- Stands on a gimbal's pan arm and holds the roll motor, from which the camera hangs.
- Datum: the arm's face, on which it stands.
- Roll axis: 40 mm above that face, square to the upright.
- Motor: held by its steel outer ring, 27.5 mm across and 8.5 mm long. It must slide at least 2.5 mm along its axis to balance the camera, then lock with one hand tool.
- Arm: 2 mm thick and 21 mm wide, with two 2.2 mm holes 15 mm apart. M2 × 6 screws come through it into the upright's end.
- Three leads, up to 1.8 mm across each, pass through the upright about 14 to 17 mm above the arm.
- Loads: 0.10 N m of bending from the camera's weight, 0.03 N m of motor torque.
- Volume: 1,500 a year.

The end screws decide the thickness. An M2 thread in the edge of 4 mm plate keeps 1 mm of metal on each side, so the upright is routed from 4 mm 6061, then drilled and tapped on its edges in a jig.

The motor sits in a ring 31 mm outside with a 27.56 mm bore, so it slides until clamped. A 1 mm slit runs from the bore into one of two windows below. One M2 pinch screw from the side closes it, and the 3 mm rail beside the window bends to let it. Being 4 mm wide on an 8.5 mm motor ring, the grip leaves room to slide.

The windows are 4.5 mm wide and 14.3 mm long, and the leads pass through one of them. The neck is 18 mm wide and spreads to 21 mm at the foot. Bending pulls each foot screw with only 25 N, though their lever is just 2 mm.

CAD program (CadQuery, mm):

```python
"""Upright. The roll axis is the z axis and x points up from the arm, whose face is at x = -40."""

import math
import cadquery as cq

M2 = 2
M2_CORE = 1.6
M2_CLEAR = 2.2
DRILL_POINT = 118
LEAD_IN = 0.3
DAMPER_H = 22
DAMPER_FLANGE_T = 2
PLATE_T = 1.5
LOWER_PLATE_Z = DAMPER_H - DAMPER_FLANGE_T - PLATE_T
MOTOR_D = 27.5  # outside
MOTOR_L = 15
YAW_MOTOR_Z = LOWER_PLATE_Z + PLATE_T
YAW_LINK_Z = YAW_MOTOR_Z + MOTOR_L
ROLL_Z = 77  # the roll axis above the bottom of the gimbal's dampers; 40 of it is above the arm
LINK_W, CORNER_SCREW_Y = 21, 7.5
CORNER_THREAD, CORNER_DRILLED = 4.8, 5.6
LINK_WINDOW_W, LINK_BAR_W, LINK_WINDOW_R, LINK_BLEND_R = 4.5, 3, 2, 2
YAW_LINK_T = 2
RING_T, RING_D, RING_WAIST, RING_PLAY = 4, 31, 18, 0.06
FOOT_H, FOOT_TAPER = 4, 2
SLIT_W, PINCH_AT = 1, 17.5
PINCH_THREAD, PINCH_DRILLED = 11, 12
RING_WINDOW_FROM_AXIS = 19.7
UPRIGHT_L = ROLL_Z - YAW_LINK_Z - YAW_LINK_T


def symmetric(half):
    """Corners of an outline that is symmetric about x, from those of one half."""
    return [*half, *((x, -y) for x, y in reversed(half))]


def blind_thread(thread, drilled):
    """An M2 hole down from z = 0: the thread, the core hole beyond it and the drill's point."""
    point = M2_CORE / 2 / math.tan(math.radians(DRILL_POINT / 2))
    return (
        cq.Workplane("XZ")
        .polyline([(0, 0), (M2 / 2, 0), (M2 / 2, -thread), (M2_CORE / 2, -thread), (M2_CORE / 2, -drilled), (0, -drilled - point)])
        .close()
        .revolve(360, (0, 0, 0), (0, 1, 0))
    )


WINDOW_Y = (LINK_BAR_W + LINK_WINDOW_W) / 2


def twin_windows(start, end):
    """Two windows along x, with a bar between them."""
    return (
        cq.Workplane("XY")
        .pushPoints([((start + end) / 2, WINDOW_Y), ((start + end) / 2, -WINDOW_Y)])
        .rect(end - start, LINK_WINDOW_W)
        .extrude(RING_T)
        .edges("|Z")
        .fillet(LINK_WINDOW_R)
    )


length = UPRIGHT_L
step = FOOT_H - length

# A disc at the origin with a neck that widens to a foot at x = -length
neck = (
    cq.Workplane("XY")
    .polyline(symmetric([(0, RING_WAIST / 2), (step + FOOT_TAPER, RING_WAIST / 2), (step, LINK_W / 2), (-length, LINK_W / 2)]))
    .close()
    .extrude(RING_T)
)
link = (
    cq.Workplane("XY")
    .circle(RING_D / 2)
    .extrude(RING_T)
    .union(neck)
    .edges("|Z")
    .edges(cq.selectors.BoxSelector((-length + 1, -LINK_W, -1), (-1, LINK_W, RING_T + 1)))
    .fillet(LINK_BLEND_R)
)
link = link.cut(twin_windows(step + FOOT_TAPER, -RING_WINDOW_FROM_AXIS))

link = (
    link.faces(">Z")
    .workplane(origin=(0, 0, RING_T))
    .cskHole(MOTOR_D + RING_PLAY, MOTOR_D + RING_PLAY + 2 * LEAD_IN, 90)
)

slit = (
    cq.Workplane("XY")
    .box(RING_WINDOW_FROM_AXIS, SLIT_W, RING_T, centered=(False, True, False))
    .translate((-RING_WINDOW_FROM_AXIS - LINK_WINDOW_R, WINDOW_Y, 0))
)
link = link.cut(slit)

pinch_at = (-PINCH_AT, RING_WAIST / 2, RING_T / 2)
pinch_thread = blind_thread(PINCH_THREAD, PINCH_DRILLED).rotate((0, 0, 0), (1, 0, 0), -90).translate(pinch_at)
pinch_clear = cq.Workplane("XZ", origin=pinch_at).circle(M2_CLEAR / 2).extrude(RING_WAIST / 2 - WINDOW_Y)
link = link.cut(pinch_thread).cut(pinch_clear)

corner_thread = blind_thread(CORNER_THREAD, CORNER_DRILLED).rotate((0, 0, 0), (0, 1, 0), -90)
for y in (CORNER_SCREW_Y, -CORNER_SCREW_Y):
    link = link.cut(corner_thread.translate((-length, y, RING_T / 2)))

result = link
```
